Where a drone's landing strut meets its skid, we need one fitting that grips both tubes.

Datum is the skid's axis. The skid is a 16 mm tube that runs straight through. The strut, also 16 mm with a 1 mm wall, stands square to it, and its end stops 10 mm from the datum. Both tubes vary by 0.1 mm either way, and neither may be drilled. The ground is 14 mm from the datum, and the fitting must not touch it while the aircraft stands.

A hard landing pushes 45 N up the strut. Both tubes must stay gripped whichever is the thicker. Keep the screws few, since crews change skids in the field. Grass, mud and damp are normal. 8,000 a year.

One slit and two screws can close both seats, if the seats differ. The skid's seat is an oval, 15.9 mm across the slit and 16.5 the other way. It pinches first, and leaves the tube room to give. The strut's bore is 16.2 mm, so it closes next.

The slit is 1.6 mm wide and runs from the skid upward. The M2.5 screws cross it 19 mm above the skid's axis, 12 mm to each side, clear of the strut. Pockets hold their nuts.

The strut stands on a shoulder, so landing load doesn't rely on grip. The skid's sleeve is 19.6 mm across, which leaves 4.2 mm to the ground. The fitting holds 46 mm of skid and rises 36 mm above the skid's axis, with 6 mm gussets between.

In PA6-GF30 it is moulded with the parting in the slit's plane, and slides form both seats.

CAD program (FreeCAD, mm):

```python
"""Skid tee. One piece, slit from the skid upward: its two screws close it on strut and skid together."""

import math
import FreeCAD as App
import Part
from FreeCAD import Vector

DRAFT = 1
PIN_DRAFT = 0.6
LEAD_IN = 0.5
LEG_D, SLEEVE_D = 16, 19.6
STRUT_FROM = 10
SLIT = 1.6  # stays open when the screws are tight
PINCH_R = 4.5
TRAP_AF = 5.1
TRAP_TURN = 30  # a flat faces the side of the boss away from the strut, where the melt meets
TEE_L, TEE_H = 46, 36
TEE_BORE = LEG_D + 0.2  # the strut's seat has play, so that the screws close the tee on the skid first
SKID_SEAT_W, SKID_SEAT_H = LEG_D - 0.1, LEG_D + 0.5  # oval: it pinches the skid from both sides and leaves it room to give, so that the strut is gripped too
SKID_LEAD_IN_L = 2  # a gentle cone, since the skid springs the tee open
TEE_CORE_D = 13  # leaves the shoulder for the strut
TEE_SCREW_Y, TEE_SCREW_Z, TEE_BOSS_W, TEE_WEB, TEE_RIB = 12, 19, 21, 6, 4
TEE_HOLE = 2.7  # at the slit; its draft widens it outward
TEE_GRIP = 16  # from the head, which stands proud on the outer side, to the nut in its pocket; the screw passes the nut's locking ring
TEE_SCREWS = [(side * TEE_SCREW_Y, TEE_SCREW_Z) for side in (1, -1)]


def outline(points, x, inset=0):
    """A convex polygon of (y, z) points, counterclockwise, at x, with its sides moved inward."""
    corners = [Vector(x, y, z) for y, z in points]
    normals = [(b - a).cross(Vector(1, 0, 0)).normalize() for a, b in zip(corners, corners[1:] + corners[:1])]
    moved = [c - (m + n) * (inset / (1 + m.dot(n))) for c, m, n in zip(corners, normals[-1:] + normals[:-1], normals)]
    return Part.makePolygon(moved + moved[:1])


def drafted_web(points, width):
    """A web centred on x = 0, with draft to both sides."""
    inset = width / 2 * math.tan(math.radians(DRAFT))
    return Part.makeLoft([outline(points, -width / 2, inset), outline(points, 0), outline(points, width / 2, inset)], True, True)


def drafted_pin(y, z, radius, taper):
    """A round pin along x, as long as the bosses are wide, with draft to both sides."""
    end = radius - TEE_BOSS_W / 2 * math.tan(math.radians(taper))
    halves = [Part.makeCone(radius, end, TEE_BOSS_W / 2, Vector(0, y, z), Vector(side, 0, 0)) for side in (1, -1)]
    return halves[0].fuse(halves[1])


def nut_trap(depth):
    """The pocket for an M2.5 nut, which bears at x = 0; it opens toward -x."""
    r = TRAP_AF / 2 / math.cos(math.radians(30))
    angles = [math.radians(TRAP_TURN + 60 * i) for i in range(6)]
    points = [(r * math.cos(a), r * math.sin(a)) for a in angles]
    length = depth + 1
    return Part.makeLoft([outline(points, 0), outline(points, -length, -length * math.tan(math.radians(DRAFT)))], True, True)


def leg_bore(diameter, mouth, end):
    """The seat of a 16 mm tube along z, with a lead-in at its open end."""
    r = diameter / 2
    bore = Part.makeCylinder(r, mouth - LEAD_IN - end, Vector(0, 0, end))
    return bore.fuse(Part.makeCone(r, r + LEAD_IN, LEAD_IN, Vector(0, 0, mouth - LEAD_IN)))


def skid_seat():
    """The tee's oval seat for the skid, along y, with a round lead-in at both ends."""
    mouth = SKID_SEAT_H / 2 + LEAD_IN
    oval = Part.Ellipse(Vector(0, 0, SKID_SEAT_H / 2), Vector(SKID_SEAT_W / 2, 0, 0), Vector(0, 0, 0))
    half = Part.Face(Part.Wire(oval.toShape())).extrude(Vector(0, TEE_L / 2, 0))
    half = half.fuse(Part.makeCone(mouth - 2 * LEAD_IN, mouth, SKID_LEAD_IN_L, Vector(0, TEE_L / 2 - SKID_LEAD_IN_L, 0), Vector(0, 1, 0)))
    return half.fuse(half.mirror(Vector(0, 0, 0), Vector(0, 1, 0)))


tee = Part.makeCylinder(SLEEVE_D / 2, TEE_L, Vector(0, -TEE_L / 2, 0), Vector(0, 1, 0))
tee = tee.fuse(Part.makeCylinder(SLEEVE_D / 2 - 0.1, TEE_H))
# gussets
tee = tee.fuse(drafted_web([
    (TEE_L / 2 - 2, 0), (TEE_L / 2 - 2, SLEEVE_D / 2 - 1), (LEG_D / 2, TEE_H - 4),
    (-LEG_D / 2, TEE_H - 4), (2 - TEE_L / 2, SLEEVE_D / 2 - 1), (2 - TEE_L / 2, 0),
], TEE_WEB))
# screw bosses
for y, z in TEE_SCREWS:
    tee = tee.fuse(drafted_pin(y, z, PINCH_R, DRAFT))
# a rib between them, round the sleeve
low, high = TEE_SCREW_Z - TEE_RIB / 2, TEE_SCREW_Z + TEE_RIB / 2
tee = tee.fuse(drafted_web([(TEE_SCREW_Y, low), (TEE_SCREW_Y, high), (-TEE_SCREW_Y, high), (-TEE_SCREW_Y, low)], TEE_BOSS_W))
tee = tee.removeSplitter()

tee = tee.cut(skid_seat())
tee = tee.cut(leg_bore(TEE_BORE, TEE_H, STRUT_FROM))
tee = tee.cut(Part.makeCylinder(TEE_CORE_D / 2, TEE_H))
tee = tee.cut(Part.makeBox(SLIT, TEE_L, TEE_H, Vector(-SLIT / 2, -TEE_L / 2, 0)))
for y, z in TEE_SCREWS:
    tee = tee.cut(drafted_pin(y, z, TEE_HOLE / 2, -PIN_DRAFT))
    tee = tee.cut(nut_trap(TEE_BOSS_W - TEE_GRIP).translated(Vector(TEE_BOSS_W / 2 - TEE_GRIP, y, z)))

result = tee.removeSplitter()
Part.show(result)
```
